One small piece keeps a punch, the driver behind it and the housing round them at the same angle. Heights run from the joint between driver and punch; radii from the common axis.

- Driver: slot 6.33 mm wide, 4 mm deep, open outward from a round run-out 8 mm across, centred at radius 13. An M3 cap screw at radius 17 fixes the piece there; its head is 5.5 mm wide and 3 mm high and must not stand more than 4 mm above the joint.
- Punch: slot 6.33 mm wide and 4.5 mm deep, with the same run-out, edge at radius 25.98. It is lifted off at each sharpening, while the piece stays on the driver.
- Housing: bore 52 mm, keyway 6.35 mm wide to radius 28.5. The piece slides along it at every stroke, up to 400 a minute, in oil.
- Angular play as small as free sliding allows.
- 1,500 a year.

All three slots are within 0.02 mm of each other, so a single pair of straight flanks can serve them. I grind the piece to 6.32 mm: 0.01 mm of play in driver and punch, 0.03 mm in the keyway where it slides. O1 is milled from flat bar and hardened first, because the flanks rub at every stroke.

It is 8 mm high, half in the driver and half in the punch. The half in the driver runs from radius 13 to 28.2, which puts 2.2 mm into the keyway and keeps 0.3 mm off its floor.

The half in the punch starts only at radius 20.5. That step makes room for the screw's head, whose edge is at 19.75, and the head then sits inside the punch's slot. About 5.2 mm of flank is left to turn the punch. The inside corner has a 0.5 mm radius against cracking in the quench. The screw's hole is 3.4 mm.

The outer edges have a 0.3 mm chamfer. Sharp ones would scrape the oil off the keyway, and the lower ones would catch on any radius that the wheel leaves in the corners of the driver's slot and hold the piece off its floor. I ask the driver's designer to keep the radius in those corners to 0.25 mm at most, so that the chamfer clears it. Of the 2.2 mm in the keyway, 1.9 mm is left as flank.

The part in FreeCAD (millimetres):

```python
"""Key."""

import math

import FreeCAD as App
import Part
from FreeCAD import Vector

ROOT_R = 0.5  # in notches, slots and steps of hardened pieces
KEYWAY_W, KEYWAY_TO = 6.35, 28.5  # on +y
KEY_W, KEY_H, KEY_END, KEY_STEP, KEY_TIP = KEYWAY_W - 0.03, 8, 13, 20.5, KEYWAY_TO - 0.3
KEY_SCREW_Y = 17
KEY_HOLE_D = 3.4
KEY_EDGE = 0.3  # chamfer on the outer edges; clears the radius in the corners of the driver's slot

x = -KEY_W / 2
outline = Part.makePolygon([
    Vector(x, KEY_STEP - ROOT_R, 0),
    Vector(x, KEY_END, 0),
    Vector(x, KEY_END, -KEY_H / 2),
    Vector(x, KEY_TIP, -KEY_H / 2),
    Vector(x, KEY_TIP, KEY_H / 2),
    Vector(x, KEY_STEP, KEY_H / 2),
    Vector(x, KEY_STEP, ROOT_R),
])
d = ROOT_R * (1 - math.sqrt(0.5))
root = Part.Arc(
    Vector(x, KEY_STEP, ROOT_R),
    Vector(x, KEY_STEP - d, d),
    Vector(x, KEY_STEP - ROOT_R, 0),
).toShape()
key = Part.Face(Part.Wire(outline.Edges + [root])).extrude(Vector(KEY_W, 0, 0))
# All edges but the two smooth ones, where the inside corner's radius meets the flats
root_centre = Vector(0, KEY_STEP - ROOT_R, ROOT_R)
key = key.makeChamfer(KEY_EDGE, [e for e in key.Edges if (e.CenterOfMass - root_centre).Length > 2 * ROOT_R])
key = key.cut(Part.makeCylinder(KEY_HOLE_D / 2, KEY_H + 2, Vector(0, KEY_SCREW_Y, -KEY_H / 2 - 1)))

result = key
Part.show(result)
```
